One side frame of a short roller conveyor for 20 kg cartons; its belts run just inside it. Heights are from the floor, x from mid-length, depth inward from the outer face.

- Length 1,180 mm, on legs under its lower edge at 250 mm, x = ±530.
- Eleven roller axles, M6 in their ends: height 525, x = -444 to 506 at 95 pitch.
- Two tie rods, M6: height 322, x = 115 and 497.
- Belt guard: six M4 screws at height 448, x = -349 to 126 at 95 pitch.
- Two 16 mm guide rods pass through at height 532, x = -396.5 and 78.5; their clamps need M5 studs 20 mm to either side.
- A tray lies inside on the lower edge, screwed at x = -360, 0 and 360, depth 30.
- The belt lid's edge ends at depth 39, height 585 to 587. Close the space above it to 615, leaving no finger gap.
- 200 a year.

The frame carries axles, closes off the belts and gives the legs and tray a seat, which a bent channel does in one piece. It is laser-cut from 2 mm S235, so the axle holes share one setting; those for clinch nuts and studs are drilled.

The web is 365 mm high. With some 35 kg on this side, bending between the legs is about 45 N m, or 1 MPa, so 2 mm is plenty.

The lower flange is 56 mm wide, for the legs' plates to be welded below and the tray to rest on top. It has three holes for clinch nuts. The top turns in by 36 mm and then down by 30, to 585 mm. That lip leaves 3 mm to the belt lid's edge and overlaps its thickness. It also gives hands a folded edge. A gooseneck punch is needed to bend round it.

Axle holes are 6.6 mm for M6. The guide rods have 17 mm holes, as their clamps locate them.

CAD program (OpenSCAD, mm):

```openscad
// Conveyor near side.

$fn = 96;
eps = 0.1;

CLEAR_M5 = 5.5;
CLEAR_M6 = 6.6;
CLINCH_HOLE = 5.4;  // for a self-clinching nut M4
SHEET = 2;
CONVEYOR_L = 1180;
CONVEYOR_W = 650;
CONVEYOR_ZS = [250, 615];
SIDE_TOP = 36;
SIDE_LIP = 30;
SIDE_BOTTOM = 56;
ROLLER_Z = 525;
ROLLER_PITCH = 95;
ROLLERS = 11;
ROLLER_XS = [for (k = [0 : ROLLERS - 1]) -444 + k * ROLLER_PITCH];
LEG_Y = CONVEYOR_W / 2 - 30;
TIE_Z = 322;
TIE_XS = [115, 497];
AXLE_HOLES = concat([for (x = ROLLER_XS) [x, ROLLER_Z]], [for (x = TIE_XS) [x, TIE_Z]]);
GUARD_SCREWS = [for (k = [1 : 6]) [ROLLER_XS[k], 448]];
GUIDE_XS = [for (k = [0, 5]) ROLLER_XS[k] + ROLLER_PITCH / 2];
GUIDE_Z = 532;
GUIDE_D = 16;
GUIDE_STUDS = [-20, 20];
TRAY_XS = [-360, 0, 360];

function arc(centre, r, from) =
    [for (a = [0 : 360 / $fn : 90]) centre + r * [cos(from + a), sin(from + a)]];

function reversed(points) = [for (i = [len(points) - 1 : -1 : 0]) points[i]];

// One face of the bent sheet, from the lip to the lower flange, with bends of radius r.
function face(r) =
    let (bend = 2 * SHEET, low = CONVEYOR_ZS[0] + bend, high = CONVEYOR_ZS[1] - bend)
    concat(
        [[SIDE_TOP - bend + r, CONVEYOR_ZS[1] - SIDE_LIP]],
        arc([SIDE_TOP - bend, high], r, 0),
        arc([bend, high], r, 90),
        arc([bend, low], r, 180),
        [[SIDE_BOTTOM, low - r]]
    );

// Section of the bent sheet; each bend has the thickness as its inner radius.
module folded() {
    polygon(concat(face(2 * SHEET), reversed(face(SHEET))));
}

// Holes through the web, at [x, z].
module drill_web(places, diameter) {
    for (p = places)
        translate([p[0], -eps, p[1]])
            rotate([-90, 0, 0])
                cylinder(d = diameter, h = SHEET + 2 * eps);
}

// Its web lies on y = 0, with the lower flange toward +y.
module conveyor_side() {
    difference() {
        rotate([90, 0, 90])
            linear_extrude(CONVEYOR_L, center = true)
                folded();
        drill_web(AXLE_HOLES, CLEAR_M6);
        for (x = TRAY_XS)
            translate([x, CONVEYOR_W / 2 - LEG_Y, CONVEYOR_ZS[0] - eps])
                cylinder(d = CLINCH_HOLE, h = SHEET + 2 * eps);
    }
}

difference() {
    conveyor_side();
    drill_web(GUARD_SCREWS, CLEAR_M5);
    drill_web([for (x = GUIDE_XS) [x, GUIDE_Z]], GUIDE_D + 1);
    drill_web([for (x = GUIDE_XS, dx = GUIDE_STUDS) [x + dx, GUIDE_Z]], 5);
}
```
